Sewn to stretchy cloth on the back of a finger, this base anchors a snap-on holder for an air bellows. Measure from the cloth under the holder's middle. The holder is 7 mm long; those at the ends of a finger reach further outward, and the one at the tip is closed by a wall 7.3 mm from the middle. Its legs have inner faces at ±7.0 across, hooks reaching in to ±6.4 with tops at height 2.0, and mortises 2.6 mm long and 2.4 high, out to ±7.65. Beyond 3.5 mm fore and aft, the bellows' folds hang down to height 2.5. At the ends of a finger the bellows thrusts along it with 17 N at height 12; elsewhere the cloth must stretch by about a quarter. 1,520,000 a year.

Two duties pull apart here: the end seats must resist tipping, and the others must not stiffen the cloth. One moulding does both through its sewing holes. There are eight, 1.4 mm across, in rows 2 and 4.7 mm either side of the middle. Between the ends only the inner four are sewn, so just 4 mm of cloth is tied down. At the ends all eight are used: 17 N × 12 mm over 9.4 mm puts 22 N on a row of two holes.

The PP floor is 13 × 12 mm and 1.4 mm thick, and passes 1.1 mm under the folds. Two cheeks carry ledges that the hooks catch by 0.5 mm, and an 8 mm gap between them leaves the holes free for the needle.

Tenons 2.4 mm long carry the thrust: 17 N over two sections of 2.4 × 2.15 mm is 1.6 MPa. Pins on a side core form the holes.

CAD program (CadQuery, mm):

```python
"""Clip seat. Sewn on like a button: under a clip by its four inner holes, so that the neoprene can stretch, and at the ends of a finger by all eight.

The clip snaps over its ledges, and its tenons keep the clip from sliding off.
Drawn with y up from the cloth and z along the finger, from the middle of the clip"""

import cadquery as cq

SMALL_DRAFT = 0.6
CLIP_L = 7
CLIP_W = 17
CLIP_WALL = 1.5
LEG_X = CLIP_W / 2 - CLIP_WALL
BARB = 0.6
BARB_H = 2
SEAT_L, SEAT_W, SEAT_FLOOR, SEAT_GAP, SEAT_H, SNAP_PLAY = 13, 12, 1.4, 8, 3.6, 0.1
EYE_D, EYE_X, EYE_ROWS = 1.4, 2, (-4.7, -2, 2, 4.7)  # moulded holes by which a seat is sewn on
TENON_L = 2.4
TENON_X = LEG_X + 0.5


def seat_eyes():
    return [(side * EYE_X, row) for side in (-1, 1) for row in EYE_ROWS]


def both(*spots):
    return [(side * x, y) for x, y in spots for side in (-1, 1)]


foot, ledge, under = LEG_X - BARB - SNAP_PLAY, LEG_X - SNAP_PLAY, BARB_H + SNAP_PLAY / 2
seat = (
    cq.Workplane("XY")
    .center(0, SEAT_FLOOR / 2)
    .rect(SEAT_W, SEAT_FLOOR)
    .extrude(SEAT_L / 2, both=True, taper=SMALL_DRAFT)
)
ledges = (
    cq.Workplane("XY")
    .polyline([(SEAT_GAP / 2, 0), (foot, 0), (foot, under), (ledge, under), (ledge, under + 0.6), (foot - 0.2, SEAT_H), (SEAT_GAP / 2, SEAT_H)])
    .close()
    .extrude(CLIP_L / 2 - 0.2, both=True, taper=SMALL_DRAFT)
    .mirror("YZ", union=True)
)
tenons = (
    cq.Workplane("XY")
    .pushPoints(both(((foot - 0.5 + TENON_X) / 2, 0)))
    .box(TENON_X - foot + 0.5, under + 0.1, TENON_L, centered=(True, False, True))
)
eyes = cq.Workplane("XZ").pushPoints(seat_eyes()).circle(EYE_D / 2).extrude(-SEAT_FLOOR)

result = seat.union(ledges).union(tenons).cut(eyes)
```
